A quadcopter needs a propeller for the two rotors that turn anticlockwise, seen from above.

- Thrust: 22 N at 5,300 rpm. Most of the flight is spent hovering at about 7 N, where power should be low.
- Motor torque: 0.5 N m at most.
- Seat: a flat face 21 mm across, with a 3.99 mm shaft in its middle that ends 6.5 mm above the face.
- Two M3 threads in the seat, 6 mm either side of the axis. Their screws also hold a 1.5 mm cap on top of the hub, level with the shaft's end.
- Neighbouring rotor axes are 488 mm away. The body's cover comes within 226 mm of this axis.
- Outdoor use in dry weather.
- Volume: 2,000 a year.

Low hover power calls for a large disc. The cover at 226 mm limits the radius, so I take 203 mm: 23 mm clear of the cover, and 82 mm between neighbouring tips.

The pitch is about 140 mm along the working blade: 2π x 150 x tan 8.5° = 141 mm at 150 mm radius, and 2π x 75 x tan 16.5° = 140 mm at 75 mm. The chord is widest there, 43 mm.

At 2,000 a year a mould pays, and glass-filled nylon gives a stiff blade in one shot. The blade thins steadily from 4.5 mm at the root to 1.1 mm at the tip, with 0.8 mm edges that still fill. The root is 20 mm wide. The blade rises 6.5 mm towards the tip, so its outward pull offsets part of the thrust's bending. I estimate 28 MPa in the root at 5,300 rpm, still to be tested.

The hub is 22 mm across and 5 mm high, with a 4.01 mm pilot bore and two 3.2 mm screw holes.

The model, in CadQuery:

```python
"""Anticlockwise propeller."""

import math
import cadquery as cq

CLEAR = {1.6: 1.8, 2: 2.2, 2.5: 2.7, 3: 3.2}
PROP_BOLTS = 12
PROP_HUB_D = 22
PROP_HUB_H = 5
PROP_PILOT = 4.01
PROP_EDGE = 0.8
PROP_CAMBER = 0.04
BLADE = [(3, 20, 0, 4.5, 2.5, 0), (8, 20, 0, 4.5, 2.5, 0), (14, 20, 3, 4.5, 2.5, 0), (22, 24, 13, 4.4, 3, 0),
         (33, 32, 21, 3.9, 4, 0), (50, 41, 22, 3.2, 4.8, 0), (75, 43, 16.5, 2.6, 5.2, 0), (110, 39, 11.5, 2.2, 5.6, 0),
         (150, 31, 8.5, 1.8, 6, 0), (180, 24, 7, 1.5, 6.4, 0), (195, 17, 6.5, 1.3, 7.6, -1.5), (203, 7, 6, 1.1, 9, -4)]
FOIL = [(0, 0), (0.08, 0.6), (0.3, 1), (0.6, 0.78), (0.85, 0.33), (1, 0)]  # share of the chord, share of the thickness


def polar(r, angle):
    return r * math.cos(math.radians(angle)), r * math.sin(math.radians(angle))


def bolt_circle(d, count, first):
    return [polar(d / 2, first + 360 * k / count) for k in range(count)]


PROP_HOLES = bolt_circle(PROP_BOLTS, 2, 0)


def blade_line(row, hand, face):
    """From leading to trailing edge: the back (face 1), the camber line (0) or the belly (-1) of a blade."""
    r, chord, twist, thick, rise, sweep = row
    across, up = polar(chord, twist)
    camber = PROP_CAMBER * chord * min(twist / 6, 1)
    points = [cq.Vector(r, hand * (sweep + (0.5 - t) * across),
                        rise + (0.5 - t) * up + 4 * camber * t * (1 - t) + face * (PROP_EDGE + (thick - PROP_EDGE) * full) / 2) for t, full in FOIL]
    return cq.Edge.makeSpline(points, parameters=[t ** 0.8 for t, _ in FOIL])


def blade_section(row, hand):
    back, belly = blade_line(row, hand, 1), blade_line(row, hand, -1)
    return cq.Wire.assembleEdges([back, cq.Edge.makeLine(back.endPoint(), belly.endPoint()),
                                  belly, cq.Edge.makeLine(belly.startPoint(), back.startPoint())])


hand = 1

blade = cq.Workplane(obj=cq.Solid.makeLoft([blade_section(row, hand) for row in BLADE]))

prop = (
    cq.Workplane("XY")
    .circle(PROP_HUB_D / 2)
    .extrude(PROP_HUB_H)
    .union(blade)
    .union(blade.rotate((0, 0, 0), (0, 0, 1), 180))
    .copyWorkplane(cq.Workplane("XY", origin=(0, 0, PROP_HUB_H)))
    .pushPoints([(0, 0)])
    .hole(PROP_PILOT)
    .pushPoints(PROP_HOLES)
    .hole(CLEAR[3])
)

result = prop
```
